- Leads four wires out of a motor's side and keeps any tug on them away from their solder joints.
- Measured from the shaft axis outward, and from the stator stack's end upward.
- Wires: 1.3 mm over soft PVC, in one row at 1.4 mm pitch, axes 4.75 above the stack. They are already soldered at their inner ends, and may not be threaded through a hole.
- Cap wall: inner face 16.3 from the axis at the stack and 16.0 at height 6.1; outer face 17.5.
- Notch in that wall: 8.4 wide at the stack, 7.8 at the top, 6.1 high, its top corners rounded to 0.8. The cap comes down last, and its floor can press on the part.
- A winding insulator ends 15.05 from the axis.
- The part may stand out of the body by 1 mm.
- Dry indoor use near a warm motor.
- 50,000 needed a year.

Because the wires are soldered first, the guide has to go on from the side. It is moulded in PA6 with one side open: a mouth flared at 20° leads the row of wires into a slit.

The slit is 1.0 mm high and 1.2 long, so it bites 0.15 mm into each side of the 1.3 mm insulation. The bar above it is only 0.85 mm thick and, with one side open, would lift. The guide is therefore 6.1 mm high, and the cap's floor holds the bar down.

A pull then passes from the wires to the guide, and from its wings at once to the cap's wall. The wings are 10 mm wide, 4 high and 0.9 thick, and lie behind the 8.4 mm notch. At 0.65 mm they would end 15.95 mm from the axis, and the wall at their top is at 16.09, so the guide could slip 0.14 mm outward, and the straight wires' solder joints would take the first of a tug. At 0.9 mm they reach 16.2: the cap's sloping wall pushes the guide 0.11 mm inward as it comes down, which takes out the play and leaves 0.14 mm to the winding insulator.

For that the guide has to start 15.3 mm from the axis. It is slid on along a 0.25 mm blade that lies against the insulator, below the wires, and is drawn out before the cap goes on. Pushed right up to the insulator, the guide would still have 0.14 mm to slip.

The body is 7.4 mm wide and, once the cap has pushed it in, runs from 15.19 to 18.19 mm from the axis, 0.69 mm proud. Outside the slit it opens into a window 5.6 × 4.1 mm, with 1° of draft so that it leaves the mould along the wires.

The model, in FreeCAD:

```python
"""Lead guide. The leads run outward along z, and z = 0 lies 15.3 from the shaft axis; y = 0 lies on the stack. The slit runs out through the side at -x, in a flared mouth."""

import math
import FreeCAD as App
import Part
from FreeCAD import Vector

FRAME = 35  # NEMA 14 flange
ROOM_DEPTH = 6.1
REST_H = 3.3
BOARD_T = 0.8
LEAD_D = 1.3  # 26 AWG, PVC for 105 C
LEAD_H = REST_H + BOARD_T + LEAD_D / 2
GUIDE_W, GUIDE_R, GUIDE_PROUD, GUIDE_DRAFT = 7.4, 1, 0.8, 1
GUIDE_H = ROOM_DEPTH  # the cap's floor bears on its top bar, and holds that down on the leads
WINDOW_W, WINDOW_H, WINDOW_FROM, WINDOW_R = 5.6, 4.1, 1.2, 0.6
GUIDE_AT, WING_W, WING_H, WING_T = 15.3, 10, 4, 0.9  # the wings lie behind the cap's wall, which pushes the guide 0.11 inward from here
LEAD_BITE = 0.15  # of the apron and of the top bar, into the leads' insulation
APRON_H, APRON_T = LEAD_H - LEAD_D / 2 + LEAD_BITE, 1.2
MOUTH_FLARE = 20  # degrees; one side is open, so the guide slides on across the leads
GUIDE_LENGTH = FRAME / 2 + GUIDE_PROUD - GUIDE_AT


def rounded_rectangle(w, h, r, y, z):
    """Wire at height z, centred on x = 0, with its low side at y."""
    x = w / 2 - r
    centres = [(x, y + r), (x, y + h - r), (-x, y + h - r), (-x, y + r)]
    arcs = [
        Part.makeCircle(r, Vector(cx, cy, z), Vector(0, 0, 1), start, start + 90)
        for (cx, cy), start in zip(centres, (270, 0, 90, 180))
    ]
    edges = []
    for arc, following in zip(arcs, arcs[1:] + arcs[:1]):
        edges += [arc, Part.makeLine(arc.Vertexes[-1].Point, following.Vertexes[0].Point)]
    return Part.Wire(edges)


def drafted_block(w, h, r, y, z_from, z_to):
    """Rounded block, full size at z_from and narrowing towards z_to."""
    d = abs(z_to - z_from) * math.tan(math.radians(GUIDE_DRAFT))
    large = rounded_rectangle(w, h, r, y, z_from)
    small = rounded_rectangle(w - 2 * d, h - 2 * d, r - d, y + d, z_to)
    return Part.makeLoft([large, small], True, True)


def guide_window():
    """Open outward; at the inner end the apron leaves a slit that clamps the four leads."""
    window = drafted_block(WINDOW_W, WINDOW_H, WINDOW_R, WINDOW_FROM, GUIDE_LENGTH, 0)
    x = -GUIDE_W / 2
    apron_top = APRON_H - APRON_T * math.tan(math.radians(GUIDE_DRAFT))
    profile = Part.makePolygon([
        Vector(x, 0, 0),
        Vector(x, APRON_H, 0),
        Vector(x, apron_top, APRON_T),
        Vector(x, 0, APRON_T),
        Vector(x, 0, 0),
    ])
    apron = Part.Face(profile).extrude(Vector(GUIDE_W, 0, 0))
    return window.cut(apron)


slit = 2 * (LEAD_H - APRON_H)
flare = (WING_W - WINDOW_W) / 2 * math.tan(math.radians(MOUTH_FLARE))
jaw = [(0, slit / 2), (-WINDOW_W / 2, slit / 2), (-WING_W / 2, slit / 2 + flare)]

base = Part.Face(rounded_rectangle(GUIDE_W, GUIDE_H, GUIDE_R, 0, 0)).extrude(Vector(0, 0, WING_T))
wings = Part.Face(rounded_rectangle(WING_W, WING_H, WINDOW_R, 0, 0)).extrude(Vector(0, 0, WING_T))
body = drafted_block(GUIDE_W, GUIDE_H, GUIDE_R, 0, WING_T, GUIDE_LENGTH)
guide = base.fuse(wings).removeSplitter().fuse(body).removeSplitter()
guide = guide.cut(guide_window())

outline = jaw + [(x, -y) for x, y in reversed(jaw)]
points = [Vector(x, LEAD_H + y, 0) for x, y in outline]
mouth = Part.Face(Part.makePolygon(points + points[:1])).extrude(Vector(0, 0, GUIDE_LENGTH))
guide = guide.cut(mouth).removeSplitter()

result = guide
Part.show(result)
```
